- Turns a robot's tool shaft through its ball spline nut. Datum: the nut's upper end face, z 0.
- Nut: 40 mm outside, four M4 threads on 30 mm. Its flange screws reach up to z −6.
- A 20 mm shaft slides and turns through the middle.
- Belt: 3 mm pitch, round 3GT teeth, 15 mm wide, edges at z −3 and z 12, driven by an 18-tooth pinion between two flanges, which guide the belt. The ratio must be 4:1.
- Room: a fixed housing of 73 mm bore surrounds pulley and belt, cut open for the belt from 14.5 mm off the axis toward the pinion, which stands 98.6 mm away; another pulley begins at z 17.
- Torque 10 N m peak, either way, at up to 333 rpm.
- Runout goes straight into tool angle and belt tension.
- Quantity: 1,500 a year.

Four to one from 18 teeth makes 72 teeth, 68 mm over the tips, which leaves 2.5 mm to the housing. The belt's back stands 1.3 mm above the tips, so the belt itself clears the housing by 1.2 mm round the pulley, and by 0.85 mm at the edges of the opening, where it runs straight off to the pinion. At peak the belt pulls 10 / 0.0344 = 290 N, well within aluminium's means.

I turn it from ready-toothed 6061 pulley bar, so no teeth have to be cut at this volume. The bar is held on its tips while the 40 mm seat is bored, which makes the teeth run true to the nut.

The teeth are 17 mm long, 1 mm more than the belt on each side. The seat drops 4 mm over the nut and centres the pulley. A 6 mm web takes four M4 screws, and a 56 mm recess above it hides their heads below the rim. The rim under the tooth roots stays nearly 5 mm thick. The 21.5 mm bore clears the shaft by 0.75 mm all round.

CAD program (CadQuery, mm):

```python
"""Spline pulley. Here z 0 is its lower end; the nut's upper end face, the brief's datum, is at z 4."""

from math import asin, atan2, cos, degrees, pi, radians, sin
import cadquery as cq

CLEARANCE = {3: 3.4, 4: 4.5, 5: 5.5, 8: 9}
LEAD_IN = 0.5
NUT_FLANGE_T = 6
NUT_SLEEVE_D = 40
NUT_NOSE = 10
SPLINE_NUT_CIRCLE = 30
SPLINE_SEAT = 12
SECOND_BELT = {"pitch": 3, "width": 15, "driven": 72, "z": 25}
CORD_HEIGHT, BELT_PLAY = {2: 0.254, 3: 0.381}, 1
# depth, root, flank, offset, edge: three radii, and the offset of the flank's centre
GROOVE = {2: (0.76, 0.565, 1.01, 0.4, 0.15), 3: (1.15, 0.86, 1.535, 0.61, 0.25)}  # the 2GT and 3GT belt teeth, with 0.01 of room all round
PULLEY_BORE = 21.5
SPLINE_PULLEY_WEB = 6
SPLINE_RECESS_D = 56


def polar(r, angle):
    return (r * cos(radians(angle)), r * sin(radians(angle)))


def tip_d(teeth, pitch):
    return round(teeth * pitch / pi - 2 * CORD_HEIGHT[pitch], 2)


COUNTER_TEETH_Z = SECOND_BELT["z"] - BELT_PLAY
COUNTER_TEETH_H = SECOND_BELT["width"] + 2 * BELT_PLAY
SPLINE_FACE = SPLINE_SEAT + NUT_FLANGE_T + NUT_NOSE


def seat(d, depth, lead=LEAD_IN):
    """A bored seat with a lead-in chamfer."""
    return (
        cq.Workplane("XZ")
        .polyline([(0, 0), (d / 2 + lead, 0), (d / 2, lead), (d / 2, depth), (0, depth)])
        .close()
        .revolve(360, (0, 0), (0, 1))
    )


def groove_points(pitch):
    """(depth, across) of the ends and middles of a groove's five arcs: edge, flank, root, flank, edge."""
    depth, root, flank, offset, edge = GROOVE[pitch]
    high, low = asin(edge / (flank + edge)), atan2(depth - root, offset)
    mouth, turn = (flank + edge) * cos(high) - offset, (pi / 2 + high) / 2
    half = [(0, mouth), (edge * (1 - sin(turn)), mouth - edge * cos(turn))]
    half += [(flank * sin(a), flank * cos(a) - offset) for a in (high, (high + low) / 2, low)]
    return [(down, -across) for down, across in half] + [(depth, 0)] + half[::-1]


def pulley_points(teeth, pitch):
    """Ends and middles of the arcs round a pulley: each groove, then its land."""
    r = tip_d(teeth, pitch) / 2
    tooth = [(r - depth, degrees(asin(across / (r - depth)))) for depth, across in groove_points(pitch)] + [(r, 180 / teeth)]
    return [polar(radius, angle + 360 * (k + 0.5) / teeth) for k in range(teeth) for radius, angle in tooth]


def toothed(teeth, pitch, height):
    points = pulley_points(teeth, pitch)
    profile = cq.Workplane("XY").moveTo(*points[0])
    for middle, end in zip(points[1::2], points[2::2] + points[:1]):
        profile = profile.threePointArc(middle, end)
    return profile.close().extrude(height)


web = SPLINE_FACE - COUNTER_TEETH_Z
pulley = toothed(SECOND_BELT["driven"], SECOND_BELT["pitch"], COUNTER_TEETH_H).cut(seat(NUT_SLEEVE_D, web))

# recess
pulley = (
    pulley.faces(">Z")
    .workplane(origin=(0, 0, 0))
    .circle(SPLINE_RECESS_D / 2)
    .cutBlind(web + SPLINE_PULLEY_WEB - COUNTER_TEETH_H)
)

# bore
pulley = pulley.faces(">Z").workplane(origin=(0, 0, 0)).hole(PULLEY_BORE)

# screw holes
pulley = (
    pulley.faces(">Z")
    .workplane(origin=(0, 0, 0))
    .polarArray(SPLINE_NUT_CIRCLE / 2, 45, 360, 4)
    .hole(CLEARANCE[4])
)

result = pulley
```
